Links a welding robot's elbow joint (J3) to its forearm's roll joint (J4). J3's axis is y; x forward, z up; J4's axis lies along x at z 200. Millimetres.
- J3 reducer: face y -90, pilot 160, 16 M8 on 175. Its motor: face y -32, spigot 110, four M8 on 145.
- J4 reducer: face x 118, pilot 118, 12 M5 on 131. Shaft bearing: 140 x 16, from x 260.
- J4 motor, 80 square, at y 124, z 218; its plate and belt cover share the rear face.
- Lead cover and bracket: face y -132, round x 200, z 200. Lead duct: 35, at x 196, z 151.
- Feeder bracket: four M6, x -48/12, y -30/22, z 101.
- Lifting eye: M16, x 236, z 300, 280 kg.
- Stop buffers: 35 kN at radius 124, 38° above x, y -115 to -91.
- J3 peak: 1,030 N m. Light; 300 a year.

Two crossed axes, two motors and a lifting point in one light piece call for a casting. A356 in sand, heat-treated to T6, suits 300 a year.

A round hub holds the J3 drive, and a barrel 160 mm across holds J4. The barrel is cored to 138 mm, which leaves 11 mm of wall. A strut joins the two. Its pocket opens to the left and leaves a 12 mm wall on the right, so the core stays simple.

The J4 reducer's pilot and the bearing's seat must be coaxial, so both are finished in one holding. The rear face also takes the motor plate and belt cover in the same plane.

A horn 30 mm thick and 38 mm deep meets the buffers. With the force 17 mm from its root, it sees 35,000 x 17 / (38 x 30² / 6) = 104 MPa. As cast, A356 yields near 85 MPa, so the T6 treatment is a must: it lifts the yield to about 165 MPa. Even then 104 MPa is high for cast aluminium, so a crash test must prove it. Bosses carry the eye and the lead duct, and the feeder's bracket sits on a flat milled on top of the hub.

The model, in FreeCAD:

```python
"""Elbow housing."""

import math
import FreeCAD as App
import Part
from FreeCAD import Vector

ELBOW_RISE = 200
J4_AT = (0, ELBOW_RISE)
DRAFT, STOCK, LEAD_IN = 1.5, 3, 0.5  # the castings' small fillets are left to the pattern maker
BEARING_SLIDE = 0.01
PITCH = {3: 0.5, 4: 0.7, 5: 0.8, 6: 1, 8: 1.25, 10: 1.5, 12: 1.75, 14: 2, 16: 2}
WAYS = {"+X": (1, 0, 0), "-X": (-1, 0, 0), "+Y": (0, 1, 0), "-Y": (0, -1, 0), "+Z": (0, 0, 1), "-Z": (0, 0, -1)}
CENTRE = (0, 0)


def holes(way, face, places, d, depth, thread=0, fine=0):
    core = d - (fine or PITCH[d]) if 0 < thread < depth else d
    step = [(d, -thread), (core, -thread)] if core < d else []
    profile = [(0, 0), (d, 0), *step, (core, -depth), (0, -depth)]
    return [turned(profile, way, place, face) for place in places]


def seat(way, floor, height, size, places=(CENTRE,), fit=False):
    if isinstance(size, list):
        return [prism(way, size, floor, floor + sign(way) * height)]
    mouth = [(size, height - LEAD_IN), (size + 2 * LEAD_IN, height)] if fit else [(size, height)]
    profile = [(0, 0), (size, 0), *mouth, (0, height)]
    return [turned(profile, way, place, floor) for place in places]


def tapped(way, face, places, m, length):
    return holes(way, face, places, m, length + math.ceil(3 * PITCH[m]), length)


def grease_port(way, face, places, depth):
    """M8 x 1, for a taper plug DIN 906, which tightens in the thread."""
    return holes(way, face, places, 8, depth, 12, fine=1)


def zero_notch(way, face, inner, outer, angle, about=CENTRE, deep=4):
    """With an axis at zero, a 4 mm gauge key drops into the notches of both its links."""
    return seat(way, face - sign(way) * deep, deep, [(*polar(r, [angle], about)[0], 2) for r in (inner + 2, outer + 2)])


def ring(circle, count, start=0, about=CENTRE):
    return polar(circle / 2, [start + 360 * k / count for k in range(count)], about)


def polar(r, angles, about=CENTRE):
    return [(about[0] + r * math.cos(math.radians(a)), about[1] + r * math.sin(math.radians(a))) for a in angles]


def grid(us, vs):
    return [(u, v) for u in us for v in vs]


def point(axis, level, place=CENTRE):
    u, v = place
    return Vector(*{"X": (level, u, v), "Y": (u, level, v), "Z": (u, v, level)}[axis[-1]])


def facing(way, level, place=CENTRE):
    """The place of a piece whose own z points along `way`."""
    return App.Placement(point(way, level, place), App.Rotation(Vector(0, 0, 1), Vector(*WAYS[way])))


def sign(way):
    return 1 if way[0] == "+" else -1


def rounded(u0, u1, v0, v1, r):
    return [(u1 - r, v0 + r, r), (u1 - r, v1 - r, r), (u0 + r, v1 - r, r), (u0 + r, v0 + r, r)]


def tangents(circles):
    """The outward normal of the line from each circle (u, v, r) to the next, anticlockwise; r < 0 is a hollow."""
    normals = []
    for (u, v, r), (u2, v2, r2) in zip(circles, circles[1:] + circles[:1]):
        a = math.atan2(v2 - v, u2 - u) - math.acos((r - r2) / math.hypot(u2 - u, v2 - v))
        normals.append(Vector(math.cos(a), math.sin(a), 0))
    return normals


def outline(axis, level, circles, inset=0.0):
    """Arcs and tangent lines round these circles, drawn `inset` further in."""
    if len(circles) == 1:
        u, v, r = circles[0]
        return Part.Wire([Part.Circle(point(axis, level, (u, v)), point(axis, 1), r - inset).toShape()])
    normals, arcs = tangents(circles), []
    for (u, v, r), a, b in zip(circles, normals[-1:] + normals, normals):
        turn = math.copysign(1, r)
        middle = Vector(b.y - a.y, a.x - b.x, 0).normalize() * turn
        left = turn * max(turn * (r - inset), 1)
        centre = Vector(u, v, 0) + middle * ((r - inset - left) / max(middle.dot(a), 0.2))
        ends = [centre + n * left for n in (a, middle, b)]
        arcs.append([point(axis, level, (p.x, p.y)) for p in ends])
    edges = []
    for arc, after in zip(arcs, arcs[1:] + arcs[:1]):
        edges.append(Part.Arc(*arc).toShape())
        edges.append(Part.LineSegment(arc[2], after[0]).toShape())
    return Part.Wire(edges)


def stack(axis, circles, rows, ruled=True):
    """A solid through one outline at several (level, inset)."""
    return Part.makeLoft([outline(axis, level, circles, inset) for level, inset in rows], True, ruled)


def drafted(axis, circles, a, b, parting, inset=0.0, angle=DRAFT):
    """A cast body from level a to b that narrows away from the parting (widens, with a negative angle)."""
    levels = sorted({a, b, min(max(parting, min(a, b)), max(a, b))})
    return stack(axis, circles, [(h, inset + abs(h - parting) * math.tan(math.radians(angle))) for h in levels])


def prism(axis, circles, a, b, inset=0.0):
    return Part.Face(outline(axis, a, circles, inset)).extrude(point(axis, b - a))


def rod(axis, d, a, b, place=CENTRE):
    return Part.makeCylinder(d / 2, abs(b - a), point(axis, min(a, b), place), point(axis, 1))


def turned(profile, way="+Z", place=CENTRE, level=0):
    """A profile of (diameter, level) revolved about an axis."""
    points = [Vector(d / 2, 0, h) for d, h in profile]
    section = Part.Face(Part.makePolygon(points + points[:1]))
    solid = section.revolve(Vector(0, 0, 0), Vector(0, 0, 1), 360)
    return solid.transformed(facing(way, level, place).toMatrix())


def machine(part, *features, frame=App.Placement()):
    """Takes seats and holes out of the part."""
    for f in features:
        part = part.cut([cutter.transformed(frame.toMatrix()) for cutter in f])
    return part


def swung(circles, angle, about=CENTRE):
    """These circles, turned anticlockwise about the origin and then moved to `about`."""
    c, s = math.cos(math.radians(angle)), math.sin(math.radians(angle))
    return [(about[0] + u * c - v * s, about[1] + u * s + v * c, r) for u, v, r in circles]


SERVO_SPIGOT, SERVO_CIRCLE = 110, 145

HORN_ANGLE = 38
HORN_HALF = 15
ELBOW_SIDE = [(0, 0, 102), (262, 152, 20), (255, 200, 15), (135, 200, 15), (108, 119, -12), (-52, 92, 12)]
ELBOW_RIGHT, ELBOW_LEFT, J3_FACE, J3_MOTOR_Y, J3_CASE_D, BRACKET_Z = -48, 34, -90, -32, 160, 101
J3_CASE_BOLTS = ring(175, 16, 11.25)
BARREL_D, J4_BACK, J4_FRONT, J4_CASE_D, J4_BEARING = 160, 118, 289, 118, (110, 140, 16)  # reducer and bearing
J4_CASE_BOLTS, J4_BEARING_X = ring(131, 12, 15, J4_AT), J4_FRONT - 29
J4_MOTOR_AT = (124, ELBOW_RISE + 18)
BELT_CASE = [(0, ELBOW_RISE + 4, 90), (*J4_MOTOR_AT, 72)]
BELT_CASE_SCREWS = polar(84.5, (100, 170, 235), BELT_CASE[0][:2]) + polar(66.5, (-75, 0, 88), J4_MOTOR_AT)
J4_PLATE_SCREWS = [(J4_MOTOR_AT[0] + y, J4_MOTOR_AT[1] + z) for y, z in ((-30, -52), (-30, 52), (50, -8), (50, 8))]
DOME_Y = -132
DOME_SIDE = [(210, 174, 54), (210, 224, 54), (172, 231, 46), (168, 164, 44)]
DOME_SCREWS = [(204, 272.5), (168, 271.5), (258.5, 224), (258.5, 182), (204, 125.5), (131, 220)]
BRACKET_SCREWS = grid((-48, 12), (-30, 22))
STRUT_POCKET = [(112, 0, 6), (222, 113, 6), (166, 111, 8), (108, 119, -40), (82, 70, 6), (0, 0, -101)]  # it leaves a thick wall at the throat, behind the barrel
HORN_R, HORN_Y = (106, 144), -115  # the horn that meets the arm's buffers: from and to its radius, and its end
HORN = swung(rounded(*HORN_R, -HORN_HALF, HORN_HALF, 4), HORN_ANGLE)
HORN_ROOT = swung([(HORN_R[1] - 4, HORN_HALF - 4, 6.5), (80, 34, 8), (80, -34, 8), (HORN_R[1] - 4, 4 - HORN_HALF, 6.5)], HORN_ANGLE)
GREASE_BOSS_AT, BOSS_Y, STRUT_BOSSES = (94, -30), -65, [(108, 52, 13, -56), (152, 97, 14, -54)]  # low bosses on the strut: place, radius, face
HUB_BOSS = (42, -86, 11, -62)  # it runs on as a rib under the hub
HORN_FLANK = App.Placement(Vector(0, 0, 0), App.Rotation(Vector(0, 1, 0), -HORN_ANGLE)) * facing("-Z", -HORN_HALF, (sum(HORN_R) / 2, (HORN_Y + J3_FACE) / 2))
HORN_HOLE = tapped("+Z", 0, [CENTRE], 6, 9)  # spare
J3_GREASE = grease_port("+X", GREASE_BOSS_AT[0] + 12, [(BOSS_Y, GREASE_BOSS_AT[1])], 52)  # drilled through as the way out for the grease
ELBOW_LEAD_HOLE = (196, 151)
LEAD_BOSS_Y = 76
LEAD_WAY_FLOOR = 10
LEAD_DUCT_D, LEAD_DUCT_Y = 35, (-40, LEAD_BOSS_Y)  # it takes the fixed leads across the barrel, behind the two that wind
LIFT_EYE_AT, LIFT_EYE_Z = (236, 0), ELBOW_RISE + 100
JUNCTION_AT, SPOUT_ANGLE, JUNCTION_FEET = (196, 196), 52, [(-52, 27), (-30, -43), (42, -26)]  # the bracket under the lead cover (the dome), and its screws from there, along and across a line at this angle above x
HARNESS_SCREWS = [(x, z) for x, z, r in swung([(*at, 0) for at in JUNCTION_FEET], SPOUT_ANGLE, JUNCTION_AT)]
J4_FLOAT, GUIDE_D, GUIDE_COLLAR = 0.5, 134, (138, 2)  # the room to each side of the bearing's outer ring; the guide in which the wrist leads wind, and its collar
GUIDE_X = (216, J4_BEARING_X - J4_FLOAT - GUIDE_COLLAR[1], J4_BEARING_X - J4_FLOAT)
GUIDE_SCREW_AT, GUIDE_SCREW_Y = (250, ELBOW_RISE), 76.5  # a sunk screw behind the J4 motor; its tip stands in the guide's wall, and keeps the guide from turning when it is cold
ELBOW_CUTS = dict(
    j3_face=seat("-Y", J3_FACE, STOCK + 1, 204),
    j3_pilot=seat("-Y", J3_FACE + 16, 16, J3_CASE_D, fit=True),
    j3_bolts=tapped("-Y", J3_FACE, J3_CASE_BOLTS, 8, 20),
    dome_face=seat("-Y", DOME_Y, STOCK + 1, rounded(110, 285, 105, 305, 32)),
    dome_screws=tapped("-Y", DOME_Y, DOME_SCREWS, 4, 9),
    harness_screws=tapped("-Y", DOME_Y, HARNESS_SCREWS, 4, 9),
    horn=seat("-Y", HORN_Y, STOCK + 1, swung(rounded(HORN_R[0] - 8, HORN_R[1] + 8, -HORN_HALF - 8, HORN_HALF + 8, 11), HORN_ANGLE)),
    j3_zero=zero_notch("-Y", J3_FACE, 90, 102, 0),
    j3_pad=seat("+Y", J3_MOTOR_Y, STOCK + 1, 176),
    j3_spigot=seat("+Y", J3_MOTOR_Y - 5, 5, SERVO_SPIGOT, fit=True),
    j3_motor_bolts=tapped("+Y", J3_MOTOR_Y, ring(SERVO_CIRCLE, 4, 45), 8, 16),
    lead_way=seat("+Y", LEAD_WAY_FLOOR, LEAD_BOSS_Y - LEAD_WAY_FLOOR, LEAD_DUCT_D, [ELBOW_LEAD_HOLE], fit=True),
    guide_head=seat("+Y", GUIDE_SCREW_Y, 5, 8, [GUIDE_SCREW_AT]),
    guide_screw=holes("+Y", GUIDE_SCREW_Y, [GUIDE_SCREW_AT], 4, 12, 12),
    back=seat("-X", J4_BACK, 2 * STOCK + 2, rounded(-130, 235, 111, 305, 32)),
    j4_pilot=seat("-X", J4_BACK + 18, 18, J4_CASE_D, [J4_AT], fit=True),
    j4_bolts=tapped("-X", J4_BACK, J4_CASE_BOLTS, 5, 12),
    window=seat("-X", J4_BACK + 20, 20, rounded(J4_MOTOR_AT[0] - 42, J4_MOTOR_AT[0] + 43, J4_MOTOR_AT[1] - 42, J4_MOTOR_AT[1] + 42, 9)),
    plate_screws=tapped("-X", J4_BACK, J4_PLATE_SCREWS, 5, 10),
    case_screws=tapped("-X", J4_BACK, BELT_CASE_SCREWS, 4, 9),
    front=seat("+X", J4_FRONT, STOCK + 2, BARREL_D + 6, [J4_AT]),
    j4_zero=zero_notch("+X", J4_FRONT, 75, 83, -90, J4_AT, 3),
    eye_seat=seat("+Z", LIFT_EYE_Z, STOCK + 1, 46, [LIFT_EYE_AT]),
    eye=holes("+Z", LIFT_EYE_Z, [LIFT_EYE_AT], 16, 32, 32),
    shelf=seat("+Z", BRACKET_Z, 6, rounded(-80, 36, -62, 56, 11)),
    shelf_screws=tapped("+Z", BRACKET_Z, BRACKET_SCREWS, 6, 10),
)


def elbow_body():
    body = drafted("Y", ELBOW_SIDE, ELBOW_RIGHT, ELBOW_LEFT, 0)
    rims = [e for e in body.Edges if any(abs(e.CenterOfMass.y - y) < 0.01 for y in (ELBOW_RIGHT, ELBOW_LEFT))]
    body = body.makeFillet(7, rims)
    pieces = [
        turned([(0, J3_FACE - STOCK), (194, J3_FACE - STOCK), (198, ELBOW_RIGHT + 10), (0, ELBOW_RIGHT + 10)], "+Y"),
        drafted("Y", [(0.75 * GREASE_BOSS_AT[0], 0.75 * GREASE_BOSS_AT[1], 13), (*GREASE_BOSS_AT, 12)], J3_FACE + 4, ELBOW_RIGHT + 10, ELBOW_RIGHT + 10),
        drafted("Y", HORN_ROOT, J3_FACE + 4, 0, J3_FACE + 4, angle=-DRAFT),
        drafted("Y", HORN, HORN_Y - STOCK, J3_FACE + 5, HORN_Y - STOCK, -1.5, -1),
        *[drafted("Y", [(x, z, r + 4)], face, ELBOW_RIGHT + 10, ELBOW_RIGHT + 10, angle=12) for x, z, r, face in STRUT_BOSSES],
        drafted("Y", [HUB_BOSS[:3]], HUB_BOSS[3], ELBOW_LEFT - 8, 0),
        drafted("Y", [(*ELBOW_LEAD_HOLE, 26), (222, 152, 22)], 0, LEAD_BOSS_Y, 0),
        drafted("Y", rounded(LIFT_EYE_AT[0] - 19, LIFT_EYE_AT[0] + 19, ELBOW_RISE + 60, LIFT_EYE_Z + STOCK, 4), -18, 18, 0),
        turned([(0, J4_BACK + 4), (BARREL_D + 2, J4_BACK + 4), (BARREL_D, J4_FRONT + STOCK - 1), (0, J4_FRONT + STOCK + 1)], "+X", J4_AT),
        prism("X", BELT_CASE, 100, 150).common(drafted("Y", rounded(J4_BACK - 6, J4_BACK + 18, 0, 400, 3), -100, 210, 0, angle=1)),
        drafted("Y", DOME_SIDE, DOME_Y - STOCK, 0, 0, -3.5, 1.2),
    ]
    for piece in pieces:
        body = body.fuse(piece)
    body = body.removeSplitter()
    return body.cut(turned([(0, J3_FACE - 5), (J3_CASE_D - 2 * STOCK + 1, J3_FACE - 5), (J3_CASE_D - 2 * STOCK, J3_FACE + 13), (132, J3_FACE + 13), (124, J3_FACE + 45), (0, J3_FACE + 45)], "+Y"))


def elbow_rooms():
    """The barrel with its seats for guide and bearing, and its window under the dome; the motor's well and the pocket in the strut."""
    bearing_d = J4_BEARING[1] + 2 * BEARING_SLIDE
    guide = [(GUIDE_D, 238), (GUIDE_D, GUIDE_X[1] - LEAD_IN), (GUIDE_D + 2 * LEAD_IN, GUIDE_X[1])]
    bearing = [(bearing_d, GUIDE_X[1]), (bearing_d, J4_FRONT - LEAD_IN), (bearing_d + 4, J4_FRONT - LEAD_IN + 2)]  # the lead-in runs on past the front
    barrel = turned([(0, J4_BACK - 30), (J4_CASE_D - 2 * STOCK, J4_BACK - 30), (J4_CASE_D - 2 * STOCK, J4_BACK + 16), (124, J4_BACK + 20), (138, J4_BACK + 30), (138, 236),
                     *guide, *bearing, (bearing_d + 4, J4_FRONT + 30), (0, J4_FRONT + 30)], "+X", J4_AT)
    barrel = barrel.fuse(prism("Y", [(212, 174, 34), (212, 224, 34), (178, 226, 30), (176, 168, 30)], DOME_Y - 30, -30))
    barrel = barrel.fuse(prism("Y", [(210, 174, 46), (210, 224, 46), (176, 228, 38), (174, 168, 36)], DOME_Y + 16, -30))
    barrel = barrel.cut([rod("Y", 16, DOME_Y - 30, DOME_Y + 22, at) for at in HARNESS_SCREWS])
    barrel = barrel.fuse(rod("Y", LEAD_DUCT_D + 3, LEAD_DUCT_Y[0], LEAD_WAY_FLOOR + 2, ELBOW_LEAD_HOLE))
    well = drafted("Y", [(0, 0, 89)], J3_MOTOR_Y + STOCK, ELBOW_LEFT + 25, J3_MOTOR_Y + STOCK, angle=-DRAFT)
    well = well.fuse(drafted("Y", STRUT_POCKET, ELBOW_RIGHT + 12, ELBOW_LEFT + 25, ELBOW_RIGHT + 12, angle=-DRAFT))
    well = well.fuse(rod("Y", 64, J3_FACE + 20, J3_MOTOR_Y + 10))
    return barrel.removeSplitter(), well.removeSplitter()


elbow = elbow_body()
for room in elbow_rooms():
    elbow = elbow.cut(room)
elbow = elbow.cut(prism("Y", HORN, HORN_Y, J3_FACE, -4).cut(prism("Y", HORN, HORN_Y, J3_FACE)))
elbow = machine(elbow, J3_GREASE, *ELBOW_CUTS.values())
elbow = machine(elbow, HORN_HOLE, frame=HORN_FLANK)

result = elbow.removeSplitter()
Part.show(result)
```
